- Forms the top of a robot's pedestal and carries the robot's four feet. Datum: centre of the plate, z = 0 at the plane of the feet.
- Below: an upright steel wall, 960 mm square outside, corners cut off by 134 mm, 10 mm thick, joined to the plate all round.
- Above: four round feet of 176 mm at radius 400 mm, on the diagonals. They must lie in one plane.
- Each foot has two M24 bolts at radius 400, 7.5° either side of the diagonal, reaching 46 mm below z = 0.
- Two 20 mm dowels at radius 450, at 45° and 225°, reaching 25 mm below z = 0.
- Load: 1,540 kg of arm and payload, and 45 kNm of overturning in an emergency stop.
- The pedestal weighs about 585 kg and is lifted by its top.
- Indoors, dusty; 1,000 a year.

The feet stand about 174 mm inside the wall, so the plate bends. At 45 kNm the worst bolts pull 4 × 45 / (8 × 0.8) = 28 kN each, or 56 kN on their foot. Over a strip some 350 mm wide and 48 mm thick that gives 56,000 × 174 / 134,400 = 73 MPa. A 30 mm plate would see about 186 MPa, too near the yield of S235.

I flame-cut it from 50 mm S235, 980 mm square with its corners cut off, which leaves a 10 mm ledge outside the wall for the weld. A 500 mm hole in the middle saves 77 kg.

Welding warps the plate, so the four 186 mm seats are milled afterwards, in one plane, down to 48 mm. The M24 threads go right through and hold the bolts over 46 mm, nearly two diameters, ample in soft steel. The dowel holes are reamed 26 mm deep. Four M16 threads on a 600 mm circle take lifting eyes. M10 would be too weak: an M10 eye bears 170 kg on a sling at 45°, and of four legs on a stiff load only two are sure to pull, which makes 340 kg against the pedestal's 585 kg. M16 eyes bear 2 × 500 = 1,000 kg in the same way.

The part in build123d (millimetres):

```python
"""Top plate. Here z = 0 is its underside; the plane of the feet, the brief's z = 0, lies at z = 48."""

import math
from collections import namedtuple
from build123d import *

X, Y, Z, V = Vector(1, 0, 0), Vector(0, 1, 0), Vector(0, 0, 1), Vector
Cut = namedtuple("Cut", "name kind up at d depth more")
STOCK = 4
LEAD_IN = 1
SLOT_FLOAT = 1  # of a dowel in its slot, each way
PITCH = {3: 0.5, 4: 0.7, 5: 0.8, 6: 1, 8: 1.25, 10: 1.5, 12: 1.75, 16: 2, 20: 2.5, 24: 3}


def on(at, up=Z, turn=0):
    """The place whose z points along up."""
    return Plane(V(at), x_dir=Y if abs(up.X) > 0.01 else X, z_dir=up).location * Rot(0, 0, turn)


def spread(at, up, pairs):
    return [(on(at, up) * Pos(u, v)).position for u, v in pairs]


def polar(radius, angle):
    return radius * math.cos(math.radians(angle)), radius * math.sin(math.radians(angle))


def ring(at, up, circle, count, start=0):
    return spread(at, up, [polar(circle / 2, start + 360 * k / count) for k in range(count)])


def shifted(points, by):
    return [p + by for p in points]


def listed(at):
    return [V(p) for p in at] if isinstance(at, list) else [V(at)]


def faced(name, up, at, d, spigot=0, height=STOCK + 2):
    """A round machined face through at; a spigot may stay standing on it."""
    return Cut(name, "face", up, listed(at), d, height, spigot)


def reamed(name, up, at, d, depth):
    return Cut(name, "ream", up, listed(at), d, depth, None)


def tapped(name, up, at, d, depth, pitch=None):
    return Cut(name, "tap", up, listed(at), d, depth, pitch or PITCH[d])


def spun(points, place=Location()):
    """(radius, z) points turned about z."""
    return Solid.revolve(Face(Wire.make_polygon([(r, 0, z) for r, z in points])), 360, Axis.Z).moved(place)


def key_outline(seat):
    r = seat.d / 2
    return belt((0, r - seat.more / 2, r), (0, seat.more / 2 - r, r))


def slot_outline(slot):
    return Rot(0, 0, slot.more) * belt((-SLOT_FLOAT, 0, slot.d / 2), (SLOT_FLOAT, 0, slot.d / 2))


def cutter(cut):
    r, depth = cut.d / 2, cut.depth
    if cut.kind == "pad":
        return Solid.extrude(cut.more.face(), Z * depth)
    if cut.kind == "wall":
        return Solid.extrude(belt((-r, -cut.more / 2, r), (-r, cut.more / 2, r)).face(), Z * depth)
    if cut.kind == "key":
        return Solid.extrude((Pos(Z) * key_outline(cut)).face(), -Z * (depth + 1))
    if cut.kind == "slot":
        return Solid.extrude((Pos(Z) * slot_outline(cut)).face(), -Z * (depth + 1))
    if cut.kind in ("face", "spot"):
        inner = (cut.more or 0) / 2
        return spun([(inner, 0), (r, 0), (r, depth), (inner, depth)])
    if cut.kind == "bore":
        return spun([(0, -depth), (r, -depth), (r, -LEAD_IN), (r + LEAD_IN, 0), (0, 0)])
    if cut.kind in ("drill", "ream"):
        return spun([(0, -depth), (r, -depth), (r, 1), (0, 1)])
    core, run_out = r - cut.more / 2, 3 * cut.more
    return spun([(0, -depth - run_out), (core, -depth - run_out), (core, -depth), (r, -depth), (r, 1), (0, 1)])


def machine(cuts):
    """Takes faces, seats and holes out of the part that is being built."""
    for cut in cuts:
        add([cutter(cut).moved(on(p, cut.up)) for p in cut.at], mode=Mode.SUBTRACT)


def octagon(side, corner):
    with BuildSketch() as sketch:
        Rectangle(side, side)
        chamfer(sketch.vertices(), corner)
    return sketch.sketch


def belt(first, second, grow=0):
    """The outline round two circles (x, y, radius)."""
    (a, ra), (b, rb) = ((V(x, y), r + grow) for x, y, r in (first, second))
    way = (b - a).normalized()
    lean = math.degrees(math.acos((ra - rb) / (b - a).length))
    left, right = way.rotate(Axis.Z, lean), way.rotate(Axis.Z, -lean)
    with BuildSketch() as sketch:
        with BuildLine():
            ThreePointArc(a + left * ra, a - way * ra, a + right * ra)
            Line(a + right * ra, b + right * rb)
            ThreePointArc(b + right * rb, b + way * rb, b + left * rb)
            Line(b + left * rb, a + left * ra)
        make_face()
    return sketch.sketch


PEDESTAL_SIDE = 980
PEDESTAL_CORNER = 140
TOP_PLATE = 50
FOOT_SEAT = 48  # what is left of the top plate under the four feet, milled in one plane after welding
DIAGONALS = (45, 135, 225, 315)
BASE_CIRCLE = 800
BASE_FEET = [V(polar(BASE_CIRCLE / 2, a)) for a in DIAGONALS]
BASE_BOLTS = [V(polar(BASE_CIRCLE / 2, a + way * 7.5)) for a in DIAGONALS for way in (-1, 1)]
BASE_DOWELS = [V(polar(450, a)) for a in DIAGONALS[::2]]
TOP_PLATE_CUTS = [faced("foot seats", Z, shifted(BASE_FEET, Z * FOOT_SEAT), 186, height=TOP_PLATE - FOOT_SEAT + 1)]
LIFTING_HOLES = tapped("lifting eyes", Z, ring(Z * TOP_PLATE, Z, 600, 4), 16, TOP_PLATE)  # two of the four eyes bear the whole pedestal
TOP_PLATE_JIG = [tapped("base bolts", Z, shifted(BASE_BOLTS, Z * FOOT_SEAT), 24, FOOT_SEAT),
                 reamed("dowels", Z, shifted(BASE_DOWELS, Z * FOOT_SEAT), 20, 26)]


def top_plate_blank():
    with BuildPart() as plate:
        extrude(octagon(PEDESTAL_SIDE, PEDESTAL_CORNER), TOP_PLATE)
        Hole(250)
    return plate.part


with BuildPart() as plate:
    add(top_plate_blank())
    machine([LIFTING_HOLES, *TOP_PLATE_CUTS, *TOP_PLATE_JIG])

result = plate.part
```
